The cast base of a robot arm stands on four corner feet and is open below. This part closes it and carries the hose in which the arm's cables twist. Positions are from the base's centre.

- Base: 640 mm square; its underside is 10 mm above the floor.
- Feet: they fill the corners beyond x = 165 and y = 165, cut off inside by the line x + y = 415 (the same in every corner).
- Opening in the underside: round, 514 mm across, with a bay for the connectors toward +x that reaches x = 309 and y = ±163.
- Fixing: four M6 threads in the underside at (±193.7, ±193.7).
- Hose: 51 mm outside, lying on the upper face, held by three two-hole clamps with M6 screws at (1.2, 181.2) and (-53.9, 126.1); (-204.6, -86.5) and (-140.7, -41.7); (98.4, -135.7) and (65.4, -65.0).
- Screw heads, 6 mm high, point down and must not touch the floor.
- Load: hose and cables, a few kilograms.
- Dry, dusty hall; 150 a year.

The plate only keeps dust out and holds a light hose, so flat sheet is enough. What limits it is height: of the 10 mm under the base, the screw heads take 6. Sheet of 2 mm leaves 2 mm over the floor.

I cut it by laser from DC01 and paint it. At 150 a year a stamping tool would not pay, and the laser follows the cross-shaped outline at no extra cost. The outline reaches the full 640 mm between the feet and stays 3 mm from their sides, a little more along their slanted edges, so that rough cast feet don't foul it.

Beside the connectors' bay the sheet alone doesn't close the base: it ends at y = ±162 and the opening at ±163, which would leave a slit 1 mm wide and about 55 mm long on each side, where dust gets in. A plate wide enough to cover it would come within 2 mm of the rough feet. So I seal it instead: once the plate is screwed on, a bead of silicone sealant fills the 3 mm gap to the foot there, from x = 245 to 305 on both sides. Whoever takes the plate off has to cut the two beads and lay new ones afterwards.

All ten holes are 6.6 mm, clearance for M6: four for fixing and six for the clamps. The fixing holes sit in the slanted corners, 16 mm from the edge. The outline's corners are rounded by 5 and 10 mm.

CAD program (CadQuery, mm):

```python
"""Floor plate. Its underside lies on z = 0, which is 8 mm above the floor. The hose's way counts z from the floor, but only its x and y are used."""

import cadquery as cq

CLEAR = {3: 3.4, 4: 4.5, 5: 5.5, 6: 6.6, 8: 9, 10: 11, 12: 13.5, 16: 17.5}  # ISO 273, medium

BASE = 640
BASE_CORNER = 80
FOOT, FOOT_HEIGHT = 155, 10
FLOOR_PLATE, FLOOR_GAP = 2, 3  # closes the base between its feet, and carries the trunk's hose; beside the connectors' bay the gap is filled with silicone sealant
GUIDE_Z = 308
GUIDE_LENGTH = 40


def pos(x, y, z):
    return cq.Location((x, y, z))


def rot(axis, angle):
    return cq.Location((0, 0, 0), axis, angle)


def bend(radius, angle):
    """From one frame of a way along z to the next, round a bend toward +x."""
    return pos(radius, 0, 0) * rot((0, 1, 0), angle) * pos(-radius, 0, 0)


TRUNK_HOSE = 51
TRUNK_HOSE_TOP = GUIDE_Z - GUIDE_LENGTH - 3
TRUNK_BEND = 90
TRUNK_TURN = 170
TRUNK_END = 60
TRUNK_PLUG = 24
HOSE_STEPS = [
    pos(0, 0, TRUNK_HOSE_TOP - FOOT_HEIGHT - TRUNK_HOSE / 2 - TRUNK_BEND),
    bend(TRUNK_BEND, 45),
    bend(TRUNK_BEND, 45) * rot((0, 0, 1), -90),
    *3 * [bend(TRUNK_BEND, 45)],
    *4 * [bend(TRUNK_TURN, 40)],
    pos(0, 0, TRUNK_END),
]
HOSE_WAY = [cq.Location(cq.Plane((0, 0, TRUNK_HOSE_TOP), (0, 1, 0), (0, 0, -1)))]
for step in HOSE_STEPS:
    HOSE_WAY.append(HOSE_WAY[-1] * step)
SADDLE_SCREWS = [(-39, 0), (39, 0)]
SADDLES = [
    place * pos(0, -TRUNK_HOSE / 2, 0) * rot((1, 0, 0), -90)
    for place in (HOSE_WAY[4], HOSE_WAY[8], HOSE_WAY[-1] * pos(0, 0, -TRUNK_PLUG / 2))
]
SADDLE_HOLES = [(place * pos(x, y, 0)).toTuple()[0][:2] for place in SADDLES for x, y in SADDLE_SCREWS]

FLOOR_SIDE, FLOOR_NOOK = BASE / 2 - FOOT - FLOOR_GAP, BASE / 2 - BASE_CORNER + 8
FLOOR_CORNER = [(BASE / 2, FLOOR_SIDE), (FLOOR_NOOK, FLOOR_SIDE), (FLOOR_SIDE, FLOOR_NOOK), (FLOOR_SIDE, BASE / 2)]
FLOOR_OUTLINE = [
    (x * cos - y * sin, x * sin + y * cos)
    for cos, sin in [(1, 0), (0, 1), (-1, 0), (0, -1)]
    for x, y in FLOOR_CORNER
]

plate = cq.Workplane("XY").polyline(FLOOR_OUTLINE).close().extrude(FLOOR_PLATE)

# the nooks round the feet, then the outer corners
nooks = cq.selectors.BoxSelector((-FLOOR_NOOK - 1, -FLOOR_NOOK - 1, -1), (FLOOR_NOOK + 1, FLOOR_NOOK + 1, FLOOR_PLATE + 1))
plate = plate.edges("|Z").edges(nooks).fillet(10)
plate = plate.edges("|Z and (>X or <X or >Y or <Y)").fillet(5)

plate = (
    plate.faces(">Z").workplane(origin=(0, 0, 0))
    .polarArray(548 / 2, 45, 360, 4).hole(CLEAR[6])
    .faces(">Z").workplane(origin=(0, 0, 0))
    .pushPoints(SADDLE_HOLES).hole(CLEAR[6])
)

result = plate
```
